The folding arm of a spraying drone hinges on a fork and is locked by a screwed collar. Needed: the piece at the arm's inner end, 1,600 a year. x runs along the arm from the fold pin.

- Pin: 6 mm, vertical, 16.5 mm beside the arm's axis. The arm swings 98°.
- Fork nose: end face at x = 24, 48 mm across with a 40 mm bore. A slot 20.2 mm high is open on the pin's side. On that side, from 15.5 mm beside the arm's axis outward, the face stands back 1.5 mm, so that this piece's flat face clears it as the arm swings.
- Collar: 36 mm long, with an M50 × 1.5 internal thread in front, which must slide over this piece, and a 44.2 mm bore in its rear lip. Locked, the lip pulls toward the fork at x = 38. Drawn back, its rear end must stop at x = 72.
- The collar slides on from the arm's outer end with a rubber friction ring of 43.5 mm bore, which must not be cut.
- Arm tube: 40 mm outside, starting at x = 42.
- Rotor at x = 665, lifting up to 155 N. The faces, not the pin, must carry this.
- Two 4.5 mm leads and one 3 mm lead pass through.

Most of this piece is round, so it is turned and bored from 6061, and the hinge tongue is then milled. The tongue is 20 mm high to fit the slot. Its eye is 0.6 mm longer than the pin needs, so the collar can pull the faces together without loading the pin.

A 48 mm shoulder ends at x = 38, where the collar's lip pulls. Behind it the outside is 44 mm. The tube is bonded in a 40.1 mm bore, 62 mm long, and the leads pass a 32 mm bore in front.

A 4.5 mm cross hole at x = 75.6 takes an M4 bolt that backs up the bond. Its 7 mm head also stops the collar. The weakest section is a shallow groove near the outer end, 43 mm across: 88 N m there would give 46 MPa if the tube carried nothing.

For the rubber ring, the outer end has a rounded 20° lead-in, and so has the fork side of the groove. The bolt hole's rims are countersunk to 5 mm.

The part in CadQuery (millimetres):

```python
"""Arm socket."""

from math import radians, tan
import cadquery as cq

PIN_OFFSET = 16.5  # fold pin beside the arm's axis
CLEAR = {3: 3.4, 4: 4.5, 5: 5.5, 6: 6.6}
FACE = 24
PIN_D, PIN_FLOAT = 6, 0.6  # the tongue's eye is longer than the pin along the arm, so that collar and faces carry the flight load
TUBE_START = 42
SOCKET_D, SOCKET_BORE, SOCKET_END, SOCKET_WAY = 44, 40.1, 104, 32
SHOULDER_D, SHOULDER_END, SOCKET_RING, SOCKET_RING_D = 48, 38, (96, 97.5), 43
TONGUE_H, EYE_R = 20, 7.5
COLLAR_BACK = 72
RAMP_ANGLE, RAMP_L, RAMP_R = 20, 2, 2  # the O-ring goes on with silicone grease, up rounded lead-ins to ISO 3601-2 at the socket's end and behind its groove
SOCKET_BOLT_X = COLLAR_BACK + 3.6
SOCKET_SINK_D = 5  # breaks both rims of the bolt's hole, which the O-ring passes

RAMP_TAPER = 2 * tan(radians(RAMP_ANGLE))
END_RAMP = [(SOCKET_D - RAMP_L * RAMP_TAPER, SOCKET_END), (SOCKET_D, SOCKET_END - RAMP_L)]
GROOVE_RAMP = [(SOCKET_RING_D, SOCKET_RING[0]), (SOCKET_D, SOCKET_RING[0] - (SOCKET_D - SOCKET_RING_D) / RAMP_TAPER)]
SOCKET_OUTSIDE = [(SOCKET_D, SHOULDER_END), (SHOULDER_D, SHOULDER_END), (SHOULDER_D, -EYE_R)]
SOCKET_INSIDE = [(SOCKET_BORE + 0.8, SOCKET_END), (SOCKET_BORE, SOCKET_END - 0.4), (SOCKET_BORE, TUBE_START), (SOCKET_WAY, TUBE_START), (SOCKET_WAY, FACE - 0.5)]

groove = [(SOCKET_D, SOCKET_RING[1]), (SOCKET_RING_D, SOCKET_RING[1]), *GROOVE_RAMP]
profile = [*END_RAMP, *groove, *SOCKET_OUTSIDE, (0, -EYE_R), (0, FACE - 0.5), *SOCKET_INSIDE[::-1]]
end_corner, groove_corner = [
    cq.selectors.NearestToPointSelector((at, d / 2, 0)) for d, at in (END_RAMP[1], GROOVE_RAMP[1])
]
half = (
    cq.Sketch()
    .polygon([(at, d / 2) for d, at in [*profile, profile[0]]])
    .vertices(end_corner + groove_corner)
    .fillet(RAMP_R)
)

# the full round from the face on, and a flat tongue with a round eye before it
envelope = (
    cq.Workplane("XY", origin=(FACE, 0, 0))
    .box(SOCKET_END - FACE, 2 * SHOULDER_D, 2 * SHOULDER_D, centered=(False, True, True))
    .union(
        cq.Workplane("XY", origin=(0, PIN_OFFSET - EYE_R, 0))
        .box(FACE, SHOULDER_D - PIN_OFFSET + EYE_R, TONGUE_H, centered=(False, False, True))
    )
    .union(cq.Workplane("XY").center(0, PIN_OFFSET).circle(EYE_R).extrude(TONGUE_H / 2, both=True))
)
eye = (
    cq.Workplane("XY")
    .center(0, PIN_OFFSET)
    .slot2D(PIN_FLOAT + PIN_D + 0.05, PIN_D + 0.05)
    .extrude(TONGUE_H, both=True)
)

socket = (
    cq.Workplane("XZ")
    .placeSketch(half)
    .revolve(360, (0, 0, 0), (1, 0, 0))
    .intersect(envelope)
    .cut(eye)
)

# each 90 degree sink starts 1 mm above the surface, so it is 2 mm wider there
for side in (1, -1):
    plane = cq.Plane(origin=(SOCKET_BOLT_X, 0, side * (SOCKET_D / 2 + 1)), xDir=(1, 0, 0), normal=(0, 0, side))
    socket = socket.copyWorkplane(cq.Workplane(plane)).cskHole(CLEAR[4], SOCKET_SINK_D + 2, 90, depth=SOCKET_D / 2)

result = socket
```
